- Small free-running wheel under a toy robot. Two at the front carry weight; two at the rear only stop it tipping back.
- Runs on a fixed, greased steel pin of 2.0 mm, between two posts whose faces are 5.5 mm apart.
- The front pins' axis is 7.5 mm above the floor, and the wheel rolls on the floor.
- The robot weighs up to 350 g and moves at about 0.24 m/s. When it turns on the spot, the front wheels are dragged sideways, and should slide easily.
- Indoor floors and thin mats; dust and hair.
- 400,000 a year.

The wheel has to run on steel with a little grease and also slide sideways on the floor. Acetal does both without a bush or a tyre. Even with half the robot's weight, 1.7 N, on one wheel, the bore sees only 1.7 / (2 × 4.6) = 0.18 MPa.

The axis height sets the diameter at 15 mm. The hub is 5 mm long, which leaves 0.5 mm of end play between the posts, and its 2.1 mm bore gives running clearance. The rim is set back 0.3 mm on each side, so only the small hub faces can rub.

The tread is crowned by 0.15 mm, so the wheel stands on its middle and no sharp edge digs in when it is dragged sideways.

Hub and rim are joined by a web 1.6 mm thick, about as thick as the rim, so the moulding cools evenly and stays round. It is symmetrical and can be fitted either way round.

The model, in CadQuery:

```python
"""Idler."""

import cadquery as cq

PIN_SLIP = 2.1
IDLER_D = 15
IDLER_WIDE = 5

r, w = IDLER_D / 2, IDLER_WIDE / 2
half = [(PIN_SLIP / 2, w - 0.2), (PIN_SLIP / 2 + 0.2, w), (2.3, w), (2.4, 0.8), (r - 1.6, 0.8), (r - 1.5, w - 0.3), (r - 0.15, w - 0.3)]
idler = (
    cq.Workplane("XZ")
    .polyline(half[::-1] + [(x, -z) for x, z in half])
    .threePointArc((r, 0), half[-1])
    .close()
    .revolve(360, (0, 0, 0), (0, 1, 0))
)

result = idler
```
